- Function: one link of a rover's wheel suspension. Four equal links guide each wheel, and one of the four also carries the spring unit. All should be the same part.
- Datum: the inner pivot. The outer pivot is 117.36 mm away.
- At both pivots the link turns on a fixed bush, 4.45 mm in diameter and 6.3 mm long between its flange and a washer. About 0.3 mm of side play is wanted.
- The spring unit is held by an M3 screw 68.46 mm from the inner pivot. Crews may want to move it along the link later.
- Worst load: the rover lands on one wheel. Its 5.5 kg put 54 N across the link at the outer pivot when at rest, and the shock of landing comes on top; the spring unit resists it.
- Movement: about 42°, in grit.
- Quantity: 16 a year.

The bush length fixes the thickness: 6.3 mm less 0.3 mm of play is 6 mm plate. The pivot holes are reamed to 4.5 mm for 0.05 mm of clearance.

A link 7 mm deep with round ends leaves 1.25 mm round each pivot. The weak section is at the spring's screw. With a 3.2 mm hole there, the section modulus is 6 × (7³ − 3.2³) / (12 × 3.5) = 44 mm³. The rover's weight on one wheel bends it by 54 × 48.9 = 2,640 N mm, so 60 MPa. 6061-T6 yields near 275 MPa, 4.6 times as much. The twist from a spring mounted on one side takes part of that room, and the rest is for the shock of landing. No drop height is given, so before crews take the rover over ledges, drop it on one wheel from rising heights and look for a bent link.

Eleven 3.2 mm holes run between the pivots at 9.78 mm pitch. The seventh from the inner end takes the spring, and the others let its foot be moved. Every beam gets the row, so there is one part and no left or right.

The outline is laser-cut. All holes are made in one set-up, to keep the pivot distance equal across the four links.

CAD program (CadQuery, mm):

```python
"""Beam."""

import cadquery as cq

M3_CLOSE = 3.2
RING_R = 9.78  # pitch of the holes along the beam
BEAM_W = 6
BEAM_H = 7
BEAM_HOLES = 13
PIVOT_BORE = 4.5
BEAM_L = (BEAM_HOLES - 1) * RING_R


def make_beam():
    """From its inner pivot along x."""
    return (
        cq.Workplane("XY")
        .center(BEAM_L / 2, 0)
        .slot2D(BEAM_L + BEAM_H, BEAM_H)
        .extrude(BEAM_W)
        .pushPoints([(i * RING_R - BEAM_L / 2, 0) for i in range(1, BEAM_HOLES - 1)])
        .circle(M3_CLOSE / 2)
        .cutThruAll()
        .pushPoints([(-BEAM_L / 2, 0), (BEAM_L / 2, 0)])
        .circle(PIVOT_BORE / 2)
        .cutThruAll()
    )


result = make_beam()
```
